A hollow-shaft strain wave gear is bolted to the robot by this part, which also centres the input shaft on the gear. Datum: the face on the robot; plus is toward the gear.

- Robot: 64.5 mm pilot bore, twelve M4 screws evenly on 102 mm.
- Gear rim: 109.98 mm across, from +3 to +6.3 mm, with the same twelve holes. A bearing ring of equal diameter follows it, with M3 threads on 102 mm at 75° and every 90° on. The rim's back face starts at 88 mm diameter; inside that, a thin diaphragm with its back at +6 mm leads to the gear's flexing barrel, 61 mm in bore.
- Shaft bearing: 40 x 52 x 7, rear face at +1 mm; its outer ring starts at 47.8 mm diameter.
- Shaft seal: 38 x 44 x 3, outer face at -4.5 mm.
- Rim and bearing must share one axis: the play at the rim may average 0.02 mm, from 20 to 70 °C.
- Loads: 284 N m through the rim, 230 N of shaft thrust toward the robot.
- No grease may pass the rim. The unit must hold together off the robot.
- 2,000 a year.

Centring over temperature picks the material. From 20 to 70 °C an aluminium skirt would grow 0.06 mm more than the steel rim inside it, three times the play allowed. C45 grows with the rim.

The cover is turned from tube. A skirt of 110 mm bore, 5 mm deep with a 1.5 mm wall, takes the rim and the first 1.7 mm of the bearing ring. Skirt and bearing seat are bored in one chucking, so they share an axis.

The shaft's thrust lands on a solid shoulder that starts at 48.5 mm and so touches only the bearing's outer ring. The seal sits in the 64.5 mm pilot, which is 4.5 mm high.

The disc is 3 mm thick at the screws. An O-ring groove, 2 mm wide and 1.15 deep, seals the rim inside the bolt circle. Four M3 flat-head screws hold the unit together before mounting; their 7 mm countersinks keep the heads 0.14 mm below the robot's face.

The model, in OpenSCAD:

```openscad
// Rear cover. The face on the robot is at z = -40, and +z points toward the gear.

$fn = 192;
eps = 0.01;

BREAK = 0.3;
CHAMFER = 0.5;
CLEAR_M3 = 3.4;  // ISO 273
CLEAR_M4 = 4.5;
M3_SINK = 7;
GLAND = [2, 1.15];  // O-ring cord: width and depth of its groove
HAT_PILOT_D = 64.5;
COVER_SCREWS = 4;
REAR_D = 113;
REAR_SKIRT_Z = -32;
REAR_Z = -40;
REAR_PILOT_Z = -44.5;
REAR_SCREW_ANGLE = 75;
SHAFT_SEAL = [38, 44, 3];
SEAL_STOP_D = 41.5;
BEARING_BOSS_D = 56;
BEARING_STOP_D = 48.5;
OUTER_D = 110;
OUTER_PCD = 102;  // size 25 mounting pattern, for M4
OUTER_HOLES = 12;
RIM_Z = -33.7;
RIM_T = 3.3;
RIM_BACK_Z = RIM_Z - RIM_T;
RIM_ORING = [90.5, 1.5];
SUPPORT_OD = 52;
SUPPORT_W = 7;
REAR_SUPPORT_Z = -39;
REAR_SEAL_Z = REAR_PILOT_Z + SHAFT_SEAL[2];
REAR_RELIEF_Z = REAR_SUPPORT_Z - 1;
REAR_BOSS_Z = REAR_SUPPORT_Z + SUPPORT_W;

// diameter, level, chamfer
REAR_COVER = [
    [SUPPORT_OD, REAR_BOSS_Z, BREAK],
    [BEARING_BOSS_D, REAR_BOSS_Z, CHAMFER],
    [BEARING_BOSS_D, RIM_BACK_Z, 0],
    [OUTER_D, RIM_BACK_Z, 0],
    [OUTER_D, REAR_SKIRT_Z, CHAMFER],
    [REAR_D, REAR_SKIRT_Z, BREAK],
    [REAR_D, REAR_Z, CHAMFER],
    [HAT_PILOT_D, REAR_Z, 0],
    [HAT_PILOT_D, REAR_PILOT_Z, CHAMFER],
    [SHAFT_SEAL[1], REAR_PILOT_Z, BREAK],
    [SHAFT_SEAL[1], REAR_SEAL_Z, 0],
    [SEAL_STOP_D, REAR_SEAL_Z, 0],
    [SEAL_STOP_D, REAR_RELIEF_Z, 0],
    [BEARING_STOP_D, REAR_RELIEF_Z, 0],
    [BEARING_STOP_D, REAR_SUPPORT_Z, 0],
    [SUPPORT_OD, REAR_SUPPORT_Z, 0]
];

function unit(v) = v / norm(v);

// A half section as (radius, level) points, with its corners chamfered.
function outline(corners) =
    let (n = len(corners), spots = [for (c = corners) [c[0] / 2, c[1]]])
    [for (k = [0 : n - 1])
        let (
            here = spots[k],
            back = unit(spots[(k + n - 1) % n] - here),
            ahead = unit(spots[(k + 1) % n] - here),
            leg = corners[k][2]
        )
        each (leg > 0 ? [here + back * leg, here + ahead * leg] : [here])];

module bolt_circle(pcd, count, start = 0) {
    for (k = [0 : count - 1])
        rotate([0, 0, start + 360 * k / count])
            translate([pcd / 2, 0, 0])
                children();
}

// An O-ring's groove in the face at that level.
module gland(oring, level) {
    middle = (oring[0] + oring[1]) / 2;
    rotate_extrude()
        translate([middle - GLAND[0] / 2, level - GLAND[1]])
            square([GLAND[0], GLAND[1] + eps]);
}

// A hole from the rear face through the rim.
module hole(d) {
    translate([0, 0, REAR_Z - eps])
        cylinder(d = d, h = RIM_BACK_Z - REAR_Z + 2 * eps);
}

module countersink_hole(d, sink) {
    hole(d);
    translate([0, 0, REAR_Z - eps])
        cylinder(r1 = sink / 2 + eps, r2 = 0, h = sink / 2 + eps);
}

difference() {
    rotate_extrude()
        polygon(outline(REAR_COVER));

    gland(RIM_ORING, RIM_BACK_Z);

    bolt_circle(OUTER_PCD, OUTER_HOLES)
        hole(CLEAR_M4);

    bolt_circle(OUTER_PCD, COVER_SCREWS, REAR_SCREW_ANGLE)
        countersink_hole(CLEAR_M3, M3_SINK);  // this face is bolted to the robot
}
```
